Design the rear cover of the electronics bridge between a cart's two uprights, whose inner faces are 364 mm apart. The datum is the centre of the back face of an aluminium beam. The front cover ends 16.6 mm behind that face, with an edge that runs from 83 mm below the datum to 38.5 mm above it, and the new cover may reach 60 mm behind it. Places along the beam count positive to the cart's left. The beam offers M4 threads 166 mm to either side. The cover carries a 16 mm stop button at 0, a 12 mm power button at -60 mm, an 8 mm headset jack at +140 mm and, at +85 mm, a 20 x 8 x 3 mm magnet that parks an earpiece. A 10 W computer sits at -74 mm and needs air. Hands strike the stop button hard. Beam and uprights vary by some tenths of a millimetre. 800 a year.

The stop button sets the structure: a blow on it must reach the beam, not the seam. Two hollow bosses, 13 mm across, run from the rear face right to the beam, and M4 screws sit at the bottom of their wells. Alone they aren't enough: they stand 166 mm from the button, 100 N on it would bend the cover by about 0.5 mm between them, and a rim that met the front cover without a gap would pass part of the blow to the seam. So two hollow posts, 9 mm across with 2 mm walls where they meet the beam, run to it from the rear face, one at -13 mm and 18 mm above the button's centre, the other at -18 mm and 13 mm below it. Both stand to the button's right, where the leads leave room for them, and 22 mm from its centre, so that a socket still fits over its nut. The blow now lands 16 mm from the posts' line, with the far boss 182 mm from that line, so 100 N bends the cover by 0.5 x (16² x 166² / (3 x 182)) / (332³ / 48), or about 0.01 mm, and shortens the posts by about 0.02 mm. The rim ends 0.5 mm short of the front cover, and a lip along its top laps 3 mm over that cover, about 0.5 mm above it, so that no drops fall through the gap. The cover is moulded in PC-ABS with 3 mm walls, and everything on it draws in one direction.

The rear face lies 53.6 mm behind the beam, which leaves depth for the buttons' bodies. Their holes and the jack's are 0.4 mm over size. The magnet lies in a pocket 3 mm deep, with a thickened pad behind it so that the wall isn't cut through.

Ten slots, 3 mm wide, pierce the sloping underside below the computer, where air can enter and falling drops can't. Alone they would bring no draught past it, because the warm air couldn't leave. So ten more slots, 3 mm wide, go through the rear face above the first ones, from 12 to 20 mm above the datum, under a lip 3 mm deep that sheds drops and ends 56.6 mm behind the beam. To absorb the scatter of beam and uprights, the cover stops 0.6 mm short at each end and its screw holes are 5 mm.

The part in CadQuery (millimetres):

```python
"""Bridge back. x runs to the cart's left from the middle of the beam, y to the rear with the cover's rear face at 0, and z up from the floor; the brief's datum lies at (0, -53.65, 971)."""

import math
import cadquery as cq

INNER_X = 182
BRIDGE = [((-43, 888), 4), ((-86, 948), 5), ((-86, 1007), 8), ((-28, 1010), 40), ((0, 997), 8), ((0, 945), 10), ((-31, 888), 4)]
BRIDGE_SPLIT, BRIDGE_WALL = -37, 3
BRIDGE_GAP, BRIDGE_HOLE_D = 0.6, 5  # at each end of the covers, and round their screws: room for the scatter of the sawn beam and of the mouldings
BRIDGE_SEAM_GAP = 0.5  # the rim ends this short of the front cover, so that a blow on the stop button doesn't reach the seam
BRIDGE_LIP = [((-40, 1010.1), 0), ((BRIDGE_SPLIT + BRIDGE_SEAM_GAP, 1010), 0), ((BRIDGE_SPLIT + BRIDGE_SEAM_GAP, 1008), 0), ((-32, 1008), 0), ((-35.5, 1011.5), 1), ((-40, 1011.6), 0.5)]  # laps over the front cover
STOP_POSTS, STOP_POST_D = ((-13, 18), (-18, -13)), (9, 5)  # x and z from the stop button's centre; outside and bore at the beam
OUTLETS = (983, 991)  # from and to; the upper vents
BRIDGE_BEAM = (12.7, 50.8)
BRIDGE_BEAM_AT = (-60, 971)
BRIDGE_BACK_SCREW_X = 166
COMPUTER_X = -74
SWITCH_X = -60
JACK_X = 140
EARPIECE_X = 85
MAGNET = (20, 8, 3)
BEAM_BACK = BRIDGE_BEAM_AT[0] + BRIDGE_BEAM[0] / 2
SIDES = (1, -1)


def tan(degrees):
    return math.tan(math.radians(degrees))


def rounded(corners, x=0):
    """A closed outline across the bridge at x, from its corners (y, z) and their radii."""
    outline = cq.Workplane("YZ", origin=(x, 0, 0))
    points = [cq.Vector(*p) for p, _ in corners]
    for i, (p, (_, r)) in enumerate(zip(points, corners)):
        u = (points[i - 1] - p).normalized()
        v = (points[(i + 1) % len(points)] - p).normalized()
        half = u.getAngle(v) / 2
        start = p + u * (r / math.tan(half))
        outline = outline.lineTo(start.x, start.y) if i else outline.moveTo(start.x, start.y)
        if r:
            middle = p + (u + v).normalized() * (r / math.sin(half) - r)
            end = p + v * (r / math.tan(half))
            outline = outline.threePointArc((middle.x, middle.y), (end.x, end.y))
    return outline.close()


def block(x0, x1, z0, z1, y0, y1, draft, r=0):
    """A block drawn from y0 to y1, with corners of radius r; it narrows on the way."""
    sections = []
    for d in (0, abs(y1 - y0) * tan(draft)):
        section = cq.Sketch().rect(x1 - x0 - 2 * d, z1 - z0 - 2 * d)
        if r:
            section = section.vertices().fillet(r - d).reset()
        sections.append(section)
    return (
        cq.Workplane("XZ", origin=((x0 + x1) / 2, y0, (z0 + z1) / 2))
        .placeSketch(sections[0], sections[1].moved(cq.Location(cq.Vector(0, 0, y0 - y1))))
        .loft(ruled=True)
    )


def rod(d, x, z, y0, y1, draft):
    """A round rod from y0 to y1; it narrows on the way."""
    length = abs(y1 - y0)
    way = cq.Vector(0, math.copysign(1, y1 - y0), 0)
    return cq.Workplane(obj=cq.Solid.makeCone(d / 2, d / 2 - length * tan(draft), length, cq.Vector(x, y0, z), way))


BEAM_Z = BRIDGE_BEAM_AT[1]
PANEL = {"stop": (0, 16), "power": (SWITCH_X, 12), "jack": (JACK_X, 8)}  # x and thread of what stands in the bridge's back

# The cover behind the seam
end = INNER_X - BRIDGE_GAP
back = (
    rounded(BRIDGE)
    .extrude(200, both=True)
    .intersect(block(-end, end, 850, 1050, BRIDGE_SPLIT + BRIDGE_SEAM_GAP, BRIDGE_SPLIT + 60, 0.6))
)
end -= BRIDGE_WALL
hollow = (
    rounded(BRIDGE)
    .offset2D(-BRIDGE_WALL)
    .extrude(200, both=True)
    .intersect(block(-end, end, 850, 1050, BRIDGE_SPLIT - 1, BRIDGE_SPLIT + 60, 0.6))
)
back = back.cut(hollow)
back = back.union(rounded(BRIDGE_LIP, 1 - INNER_X).extrude(2 * (INNER_X - 1)))
back = back.union(block(COMPUTER_X - 40, COMPUTER_X + 40, OUTLETS[1] + 0.5, OUTLETS[1] + 2.5, -1, 3, 1))  # sheds drops over the upper vents

for k in SIDES:
    back = back.union(rod(13.2, k * BRIDGE_BACK_SCREW_X, BEAM_Z, BEAM_BACK, -1, -1))
for x, z in STOP_POSTS:
    back = back.union(rod(STOP_POST_D[0], x, BEAM_Z + z, BEAM_BACK, -2, -0.5))  # lead a blow on the stop button into the beam
back = back.union(block(EARPIECE_X - 12.5, EARPIECE_X + 12.5, BEAM_Z - 6.5, BEAM_Z + 6.5, -1, -MAGNET[2] - 2, 1, 2))

# Holes for the buttons and the jack, wells for the two screws, the posts' bores, the earpiece's magnet, and vents below and above the computer
for x, d in PANEL.values():
    back = back.cut(rod(d + 0.4, x, BEAM_Z, 1, -4, 1))
for k in SIDES:
    x = k * BRIDGE_BACK_SCREW_X
    back = back.cut(rod(9.2, x, BEAM_Z, BEAM_BACK + 3, 1, -1))
    back = back.cut(rod(BRIDGE_HOLE_D, x, BEAM_Z, BEAM_BACK - 1, BEAM_BACK + 4, -1))
for x, z in STOP_POSTS:
    back = back.cut(rod(STOP_POST_D[1], x, BEAM_Z + z, BEAM_BACK - 1, -BRIDGE_WALL, 0.5))
for x in range(COMPUTER_X - 36, COMPUTER_X + 37, 8):
    back = back.cut(block(x - 1.5, x + 1.5, 912, 934, -3, -26, 0.7, 1.2))
    back = back.cut(block(x - 1.5, x + 1.5, *OUTLETS, 1, -4, 1, 1.2))
back = back.cut(
    block(
        EARPIECE_X - MAGNET[0] / 2 - 0.15,
        EARPIECE_X + MAGNET[0] / 2 + 0.15,
        BEAM_Z - MAGNET[1] / 2 - 0.15,
        BEAM_Z + MAGNET[1] / 2 + 0.15,
        1,
        -MAGNET[2],
        1,
    )
)

result = back
```
